A thin tube carries cables through the joint and turns with its output. On its end we need a part that holds a magnetic encoder ring, true to the axis, and covers the tube's edge so that the cables don't chafe. It must come off again for service.

Measured back from the tube's end: the tube is 17 mm outside and 15 mm inside, threaded M17 × 0.5, with a plain end 1.7 mm long and 16.48 mm across. The ring is 20 mm inside, 34.5 mm outside and 1.6 mm thick; its back must lie at 4.5 mm. A sensor board sits over the ring with its underside at 1.5 mm, and comes in to a radius of 10.4 mm. A hub spinning at motor speed has its face at 6 mm and surrounds the ring at a radius of 20.5 mm. Beyond the tube's end there is 3 mm of room. Loads are negligible. 3,000 a year.

Running true matters most, and a thread alone doesn't centre. So the bore ends in a plain seat of 16.5 mm that fits the tube's plain end with 0.01 mm on the radius, and the nut is screwed hard against the tube's end face.

A flange 33.5 mm across and 1 mm thick backs the ring. Its far face lies 5.5 mm from the tube's end, 0.5 mm clear of the spinning hub. A 19.95 mm collar centres the ring, which is bonded on, and passes inside the sensor board with 0.4 mm to spare.

At the top a 1 mm lip covers the tube's edge, with a 15 mm mouth chamfered 0.6 mm for the cables. Two flats, 19 mm apart and above the ring, take a thin spanner.

Aluminium doesn't disturb the ring's field. The nut is turned, with seat, thread and collar kept concentric.

The part in build123d (millimetres):

```python
"""Large encoder nut. Carries the output's magnet ring and covers the tube's mouth. z runs along the axis and out of the tube, whose end lies at z = 43.5.
A bearing is bonded on the tube below the nut. With the nut off and that bond warmed, the tube draws out together with the joint's output flange, to which it is fixed."""

from dataclasses import dataclass
from build123d import *

SHOULDER_OFFSET = 146
BOND = 0.025  # for retaining compound
EDGE = 0.4
SEAM_GAP = 2.4
BAND_GROOVE = 1.5
SHIELD_THICK = 5
STAR = dict(arms=3, neck=2.2, head=2.5, neck_blend=3, thick=2, rise=4, clear=0.5)  # head: the flared end of an arm
CLUTCH = dict(lining=0.5, plate=1, cone=0.4, shim=0.3, play=0.1, friction=0.35)  # cone: what is left of the disc springs' rise
HUB = dict(shaft_end=11.5, web=0.8, race=12.5, flange=16, rings=19, ring=1.6, lip=0.7, nut=18, tube_end=23.5)  # heights over the motor's end face (deck); but web, ring and lip are sizes
FINE_PITCH, THREAD_PILOT = 0.5, 1.7  # on motor shaft and cable tube; the plain end centres hub and nut
BOARD = 1.6
ENCODER_PILLAR, DRIVE_PILLAR = 22, 28
BEARINGS = {"6805": (25, 37, 7), "6804": (20, 32, 7), "6803": (17, 26, 5), "6801": (12, 21, 5), "6901": (12, 24, 6), "6001": (12, 28, 8), "3002": (15, 32, 13)}


@dataclass(eq=False)
class Module:
    """One size of joint. Sizes ending in _r are radii."""
    name: str
    barrel_r: float
    neck_r: float
    face: float  # from the port's axis down to the face of the next link
    offset: float  # from the port's axis to that of the link that carries the output
    top: float
    rim: tuple  # heights of the housing's slanted rim: away from the port, at the port
    brim: tuple  # the same for the cap
    dish_r: float
    spigot_r: float
    spigot: float
    screw: int
    screw_lengths: tuple  # port, output, gear
    port_pin: int
    web: float
    gear: str
    gear_r: float
    gear_bolt_r: float
    spline_r: float
    spline_bolt_r: float
    pitch_r: float
    gear_widths: tuple  # circular spline, crossed roller bearing, flexspline flange, wave generator
    shell_r: float
    shell_flange: float
    ledge_thick: float
    stator_r: float
    rotor_r: float
    stack: float
    coil: float
    bearing: str
    tube_bearing: str
    seal_r: float
    inner_seal: tuple  # outside radius, width
    lead_hole: float
    lead_angle: float
    clutch_r: float
    plate_r: float  # reaches past the disc springs' rim
    star_r: float
    star_root: tuple  # an arm's width, and its fillet
    block_screw_x: float
    shelf_x: float
    motor_ring: tuple  # inner radius, outer radius, the sensor's radius, pole pairs, sensor
    output_ring: tuple
    disc: tuple  # a disc spring: outside, bore, thickness, free height
    discs: int  # nested
    cap_pillar: int
    bus_angle: float
    leads: tuple  # free lengths: motor, brake, encoders
    watts: int
    motor: tuple  # N m and amps that it bears without end
    torques: tuple  # at the joint: rated (motor x ratio x 0.8, and the reducer's limit too), and the peak that the drive allows
    speed: int
    grams: dict

    def __post_init__(self):
        self.port = self.offset - self.face
        self.groove_r = self.neck_r - BAND_GROOVE
        self.mouth = SEAM_GAP - self.face
        self.recess = (self.screw + 1 - self.spigot) / 2 - self.face
        self.spline_z = self.recess + self.web
        self.roller_z = self.spline_z + self.gear_widths[0]
        self.hat_z = self.roller_z + self.gear_widths[1]
        self.shell_z = self.hat_z + self.gear_widths[2]
        self.ledge_z = self.shell_z + self.shell_flange
        self.journal_r, self.race_r, self.race = BEARINGS[self.bearing][0] / 2, BEARINGS[self.bearing][1] / 2, BEARINGS[self.bearing][2]
        self.floor_z = self.shell_z + 1 + self.race
        self.stack_z = self.floor_z + 1 + self.coil
        self.coil_top = self.stack_z + self.stack + self.coil
        self.shield_z = self.coil_top + 3
        self.deck = self.shield_z + SHIELD_THICK
        self.rear_race_z = self.deck - 2 - self.race
        self.star_z = self.deck + STAR["rise"]
        self.plate_z = self.star_z - CLUTCH["lining"] - CLUTCH["plate"]
        self.disc_z = self.plate_z - self.discs * self.disc[2] - CLUTCH["cone"]
        self.shim_z = self.disc_z - CLUTCH["shim"]
        self.hub_z = self.star_z + STAR["thick"] + CLUTCH["lining"] + CLUTCH["plate"]
        self.tube_race_z = self.deck + HUB["race"]
        self.rings_z = self.deck + HUB["rings"]
        self.encoder_z = self.deck + ENCODER_PILLAR
        self.drive_z = self.deck + DRIVE_PILLAR
        self.well_z = self.drive_z + BOARD + self.cap_pillar
        self.cam_z = self.spline_z + 3
        self.pilot_z = self.spline_z + 2.4
        self.inner_seal_z = self.pilot_z - self.inner_seal[1]
        self.seat_r = self.journal_r - 1.5
        self.nose_r = self.seat_r - 1
        self.tube_r, self.tube_race_r = BEARINGS[self.tube_bearing][0] / 2, BEARINGS[self.tube_bearing][1] / 2
        self.hub_r = self.tube_race_r + 3
        self.pilot_r = self.pitch_r + 1.5
        self.pillar_r = self.shell_r - 3
        self.board_r = self.pillar_r + 5
        self.lead_r = (self.rotor_r + self.stator_r + 1) / 2
        self.o_ring_r = self.gear_bolt_r - 5.25
        self.lip_r = self.motor_ring[1] + HUB["lip"]
        self.block_x = self.star_r + STAR["clear"]
        self.bushing_r = self.tube_r - 0.5


LARGE = Module("Large", barrel_r=61, neck_r=59.5, face=71, offset=SHOULDER_OFFSET, top=80, rim=(24, 63), brim=(42, 67), dish_r=33,
               spigot_r=54, spigot=10, screw=4, screw_lengths=(12, 25, 35), port_pin=10, web=5.5,
               gear="SHG-25", gear_r=55, gear_bolt_r=51, spline_r=42.5, spline_bolt_r=38.5, pitch_r=31.5, gear_widths=(10, 21, 3, 10),
               shell_r=46, shell_flange=6, ledge_thick=6.5, stator_r=40, rotor_r=25, stack=25, coil=6,
               bearing="6805", tube_bearing="6803", seal_r=16, inner_seal=(13, 4), lead_hole=8, lead_angle=220,
               clutch_r=14.5, plate_r=18, star_r=28.5, star_root=(5.2, 4), block_screw_x=36, shelf_x=17, disc=(34.6, 22.4, 0.5, 1.2), discs=3,
               motor_ring=(20.5, 27.8, 24.3, 64, "iC-MU"), output_ring=(10, 17.25, 13.5, 32, "iC-MU150"),
               cap_pillar=25, bus_angle=9, leads=(85, 55, 45), watts=400, motor=(1.75, 9.7), torques=(140, 157), speed=180,
               grams=dict(flexspline=150, spline=200, cam=140, inner=330, outer=420, stator=570, rotor=250, disc=2.1))


def eased(*points):
    """An (r, z) outline, counter-clockwise, with its square outside corners chamfered; a third number gives that corner's own chamfer."""
    out = []
    for before, corner, after in zip(points[-1:] + points[:-1], points, points[1:] + points[:1]):
        here, size = Vector(corner[:2]), corner[2] if len(corner) > 2 else EDGE
        come, go = (here - Vector(before[:2])).normalized(), (Vector(after[:2]) - here).normalized()
        out += [here - come * size, here + go * size] if size and come.cross(go).Z > 0.99 else [here]
    return [(round(p.X, 4), round(p.Y, 4)) for p in out]


def section(points):
    with BuildSketch(Plane.XZ) as sketch:
        Polygon(*points, align=None)
    return sketch.sketch


def threaded_seat(r, end):
    """The bore of a part that is screwed hard against a threaded end of radius r, whose face lies at height end: the plain seat, then the thread."""
    return [(r - FINE_PITCH / 2, end), (r - FINE_PITCH / 2, end - THREAD_PILOT / 2, 0), (r, end - THREAD_PILOT / 2)]


def nut_outline(s):
    collar, rim, low, end = s.output_ring[0] - BOND, s.output_ring[1] - 0.5, s.deck + HUB["nut"], s.deck + HUB["tube_end"]
    return eased((s.tube_r, low, 0), (rim, low, 0.2), (rim, s.rings_z, 0.2), (collar, s.rings_z), (collar, end + 1, 0.3), (s.tube_r - 1, end + 1, 0.6), (s.tube_r - 1, end, 0),
                 *threaded_seat(s.tube_r, end))


def nut_flats(s):
    """Across the flats, and the height at which they begin."""
    return 2 * s.output_ring[0] - 1, s.rings_z + HUB["ring"] + 0.4


s = LARGE

across, low = nut_flats(s)
with BuildPart() as nut:
    revolve(section(nut_outline(s)), Axis.Z)
    with Locations((0, 0, low)), PolarLocations(across / 2, 2):
        Box(2, across, 5, align=(Align.MIN, Align.CENTER, Align.MIN), mode=Mode.SUBTRACT)

result = nut.part
```
